This is the middle of a servo motor: it holds the stator and helps to shed the motor's loss of about 170 W, in still air at 40 °C, splash-proof. Datum: front joint face on the axis, z rearward; the rear joint is at z = 170.

- Front shield: spigot 84 mm, 7 long; eight M4 screws at (±25.5, ±45) and (±45, ±25.5), reaching 9.5 mm in.
- Rear shield: spigot 86 mm, 11.5 long; four M4 at (±41.5, ±22), reaching 9 mm in.
- Both spigots carry O-rings 3 mm from the joint. Both shields are 100 mm across, with flush sides.
- Steel stator stack: 85.1 mm diameter, 125 long, front end at z = 33, entering from the rear. A notch 4.04 wide and 2 deep runs along it at −y. Peak torque 18 N m, body to 100 °C.
- Keep 18 mm diameter clear round four M8 screws on a 115 mm circle, on the diagonals.

We need 3,000 a year.

The outside is the same from end to end and wants fins, so I extrude it in 6063-T6, saw it and bore it. Each face has ten grooves 3 mm deep at 4.5 mm pitch between plain borders, which take the front screws' threads. Coves of R11 in the corners clear the mounting screws. Under the grooves about 4.5 mm of wall remains over the stator and 4 mm at the rear seat.

The body can't shed the 170 W alone. At 100 °C, 60 K over the air, its 0.06 m² envelope gives about 23 W by convection (6.5 W/m²K) and 29 W by radiation (8 W/m²K), so some 50 W. The grooves add little in still air, whose warm film is about 4 mm thick and bridges them; they pay in a draught. The other 120 W must leave through the shields, from their own faces and into the machine that the front one is bolted to. On a mount that takes no heat, the motor must be rated down.

The bore steps up from 84 to 85 to 86 mm, so the stack slides in from the rear and stops on a shoulder at z = 33, relieved so that it sits home. The 85 mm seat grips it by 0.1 mm. At 100 °C aluminium's greater growth eats most of that, so a band 55 mm long is bored 0.1 mm deeper to keep a film of epoxy. Two holes from below, at z = 48 and 143, take 4 mm dowels that stand in the notch. Ramps lead the O-rings in.

CAD program (FreeCAD, mm):

```python
"""Finned body. z = 0 is the front joint face; STACK_AT, BOND_FROM, BOND_TO and PINS_AT count from the motor's mounting face, which lies FLANGE_T ahead of it."""

import math
import FreeCAD as App
import Part
from FreeCAD import Vector

SIZE = 100  # across the flats of flange, body and rear housing
BREAK = 0.5  # lead-in of bores, spigots and shoulders
PITCH = {2.5: 0.45, 3: 0.5, 4: 0.7, 6: 1}
FLANGE_T = 17
FRONT_SCREW = 4
FRONT_SCREW_XY = (25.5, 45)
BODY_L, BODY_ARM, COVE_R, BODY_EDGE_R = 170, 60, 11, 1
GROOVES, FIN_PITCH, GROOVE_MOUTH, GROOVE_ROOT, GROOVE_DEPTH, FIN_R = 10, 4.5, 3.2, 2, 3, 0.5
FRONT_SEAT_D, REAR_SEAT_D, REAR_SEAT_L, O_RING_RAMP = 84, 86, 12, 1.5
STATOR_RELIEF_L, STATOR_RELIEF_DEPTH = 2, 0.3  # lets the stack sit home on its shoulder
BOND_FROM, BOND_TO, BOND_DEPTH, BOND_RAMP = 85, 140, 0.1, 1  # a band of the stator's seat that keeps a film of epoxy
PIN_D = 4
PIN_PRESS = 0.02
PIN_SPOT_D = 6
PIN_TURN = 270
PINS_AT = (65, 160)
BODY_TAP_DEPTH = 13
REAR_SCREW = 4
REAR_SCREW_XY = (41.5, 22)
STACK_AT = 50
STATOR_D = 85
NOTCH_DEPTH = 2
PIN_TIP_R = STATOR_D / 2 - NOTCH_DEPTH + 0.1


def corners(x, y):
    return [(x, y), (-x, y), (-x, -y), (x, -y)]


def polar(r, angle):
    return r * math.cos(math.radians(angle)), r * math.sin(math.radians(angle))


def lean(length, angle):
    return length * math.tan(math.radians(angle))


FRONT_SCREWS = corners(*FRONT_SCREW_XY) + corners(*FRONT_SCREW_XY[::-1])
REAR_SCREWS = corners(*REAR_SCREW_XY)


def rounded(points):
    """A closed outline through (x, y, corner radius)."""
    spots, bends = [Vector(x, y, 0) for x, y, radius in points], []
    for k, spot in enumerate(spots):
        radius = points[k][2]
        back = (spots[k - 1] - spot).normalize()
        on = (spots[(k + 1) % len(spots)] - spot).normalize()
        half = back.getAngle(on) / 2
        reach, rise = radius / math.tan(half), radius / math.sin(half) - radius
        bends.append((spot + back * reach, spot + (back + on).normalize() * rise, spot + on * reach))
    edges = []
    for before, bend in zip(bends[-1:] + bends, bends):
        edges.append(Part.LineSegment(before[-1], bend[0]).toShape())
        edges.append(Part.Arc(*bend).toShape())
    return Part.Face(Part.Wire(edges))


def turned(points):
    """The solid that an outline of (radius, z) sweeps about z."""
    outline = Part.makePolygon([Vector(r, 0, z) for r, z in points + points[:1]])
    return Part.Face(outline).revolve(Vector(0, 0, 0), Vector(0, 0, 1), 360)


def tapped(size, depth):
    """The room of a blind hole from z = 0 downward: drill with its point, thread at its major diameter."""
    drill_r, drill_depth = (size - PITCH[size]) / 2, depth + 2 * PITCH[size]
    return turned([(0, 0), (size / 2, 0), (size / 2, -depth), (drill_r, -depth),
                   (drill_r, -drill_depth), (0, -drill_depth - lean(drill_r, 20))])


def cove(arm, edge):
    """One corner of the square section: two flats and a cove, which leave room for a mounting bolt and its key."""
    flat, side = SIZE / 2, arm / 2
    return [(flat, side, edge), (side, side, COVE_R), (side, flat, edge)]


def four_times(quarter):
    return [(x * c - y * s, x * s + y * c, r) for c, s in ((1, 0), (0, 1), (-1, 0), (0, -1)) for x, y, r in quarter]


def body_section():
    """The extruded outline as (x, y, corner radius): on each face ten tapered grooves between two plain borders."""
    top, root = SIZE / 2, SIZE / 2 - GROOVE_DEPTH
    side = []
    for k in range(GROOVES):
        y = (k - (GROOVES - 1) / 2) * FIN_PITCH
        side += [(top, y - GROOVE_MOUTH / 2, FIN_R), (root, y - GROOVE_ROOT / 2, FIN_R), (root, y + GROOVE_ROOT / 2, FIN_R), (top, y + GROOVE_MOUTH / 2, FIN_R)]
    return four_times(side + cove(BODY_ARM, BODY_EDGE_R))


def body_bore():
    """(radius, z) from front to rear: the flange's seat, the stator's shoulder with its relief, the stator's seat with its bonding band, the housing's seat."""
    shoulder, step, bond_from, bond_to = STACK_AT - FLANGE_T, BODY_L - REAR_SEAT_L, BOND_FROM - FLANGE_T, BOND_TO - FLANGE_T
    front_r, stator_r, rear_r, relief_r = FRONT_SEAT_D / 2, STATOR_D / 2, REAR_SEAT_D / 2, STATOR_D / 2 + STATOR_RELIEF_DEPTH
    return [(front_r + BREAK, 0), (front_r, O_RING_RAMP), (front_r, shoulder), (relief_r, shoulder), (relief_r, shoulder + STATOR_RELIEF_L / 2), (stator_r, shoulder + STATOR_RELIEF_L),
            (stator_r, bond_from - BOND_RAMP), (stator_r + BOND_DEPTH, bond_from), (stator_r + BOND_DEPTH, bond_to), (stator_r, bond_to + BOND_RAMP),
            (stator_r, step - O_RING_RAMP), (rear_r, step), (rear_r, BODY_L - O_RING_RAMP), (rear_r + BREAK, BODY_L)]


body = rounded(body_section()).extrude(Vector(0, 0, BODY_L))
body = body.cut(turned([(0, 0), *body_bore(), (0, BODY_L)]))

front_hole = tapped(FRONT_SCREW, BODY_TAP_DEPTH).rotated(Vector(0, 0, 0), Vector(1, 0, 0), 180)
for x, y in FRONT_SCREWS:
    body = body.cut(front_hole.translated(Vector(x, y, 0)))

rear_hole = tapped(REAR_SCREW, BODY_TAP_DEPTH)
for x, y in REAR_SCREWS:
    body = body.cut(rear_hole.translated(Vector(x, y, BODY_L)))

outward = Vector(*polar(1, PIN_TURN), 0)
for at in PINS_AT:
    z = at - FLANGE_T
    spot = Part.makeCylinder(PIN_SPOT_D / 2, 2 * GROOVE_DEPTH, Vector(*polar(SIZE / 2 - GROOVE_DEPTH, PIN_TURN), z), outward)
    pin = Part.makeCylinder((PIN_D - PIN_PRESS) / 2, SIZE / 2 - PIN_TIP_R, Vector(*polar(PIN_TIP_R, PIN_TURN), z), outward)
    body = body.cut(spot).cut(pin)

result = body.removeSplitter()
Part.show(result)
```
